A fixed steel pin, 2.5 mm in diameter, carries two gears of a servo. A bush in the servo's roof holds the pin's upper end, and this part anchors its foot in the aluminium deck. There the deck is only 2.1 mm thick, with a 4.5 mm hole through it, chamfered 0.2 mm at the top. The motor's face lies directly against the underside, so nothing may stand out below.

Call the deck's upper surface z = 0. The pin's lower end belongs at z = -2.0. The lower gear, a steel disc 15.36 mm across on a 4 mm hub, runs round the pin at up to 4,300 rpm. Its underside has to run at z = 0.2, clear of the deck, and something must bear its thrust there.

A stalled servo pushes the pin's foot sideways with 330 N. Grease is present. Pin and foot are never taken apart. We build 3,000 servos a year, each with one of these.

The foot has two jobs, to grip a pin and to be a thrust face for a fast steel gear, and phosphor bronze does both. It is turned, reamed and parted off in one chucking, so the flange is square to the bore.

The shank is 4.52 mm, a 0.02 mm press in the deck, and 2.0 mm long, so it ends 0.1 mm short of the motor. A flange, 6 mm across and 0.2 mm thick, stops on the deck. It sets the depth, and its top is the face that the gear runs on.

The bore is 2.49 mm and holds the pin by 0.01 mm. The pin enters from the flange and is pressed flush with the far end.

At stall 330 N over 2.5 x 2.0 mm is 66 MPa in the bronze, and over the 4.5 x 1.6 mm between the chamfers it is 46 MPa in the aluminium.

CAD program (FreeCAD, mm):

```python
"""Foot bush, with the shank's lower end at z = 0, so the deck's upper surface is at z = 2.0.

WELL_Z (the deck's upper surface), FIRST_Z and FOOT_Z are heights above the servo's base.
"""

import FreeCAD as App
import Part
from FreeCAD import Vector

LEAD_IN = 0.2
CENTRE_PIN_D = 2.5
SHIM_T = 0.2
PRESS, LIGHT_PRESS = 0.02, 0.01  # interference on a diameter: the bush in the deck; the pin in the bush
WELL_Z = 24.1
FOOT_BUSH_D, FOOT_BUSH_L, FOOT_FLANGE_D = 4.5, 2.2, 6  # holds the centre pin; its flange stops on the deck and bears the lower gear
FIRST_Z = WELL_Z + SHIM_T
FOOT_Z = FIRST_Z - FOOT_BUSH_L  # the centre pin ends flush with its foot bush


def half_section(points):
    corners = [Vector(x, 0, z) for x, z in points]
    return Part.Face(Part.makePolygon(corners + corners[:1]))


def foot_bush_section():
    """The pin enters at the flanged end; it is pressed down to the anvil that the bush stands on."""
    r, outside, flange, shank = (CENTRE_PIN_D - LIGHT_PRESS) / 2, (FOOT_BUSH_D + PRESS) / 2, FOOT_FLANGE_D / 2, WELL_Z - FOOT_Z
    return [(r, 0), (outside - LEAD_IN, 0), (outside, LEAD_IN), (outside, shank), (flange, shank), (flange, FOOT_BUSH_L), (r, FOOT_BUSH_L)]


section = foot_bush_section()

bush = half_section(section).revolve(Vector(0, 0, 0), Vector(0, 0, 1), 360)

result = bush
Part.show(result)
```
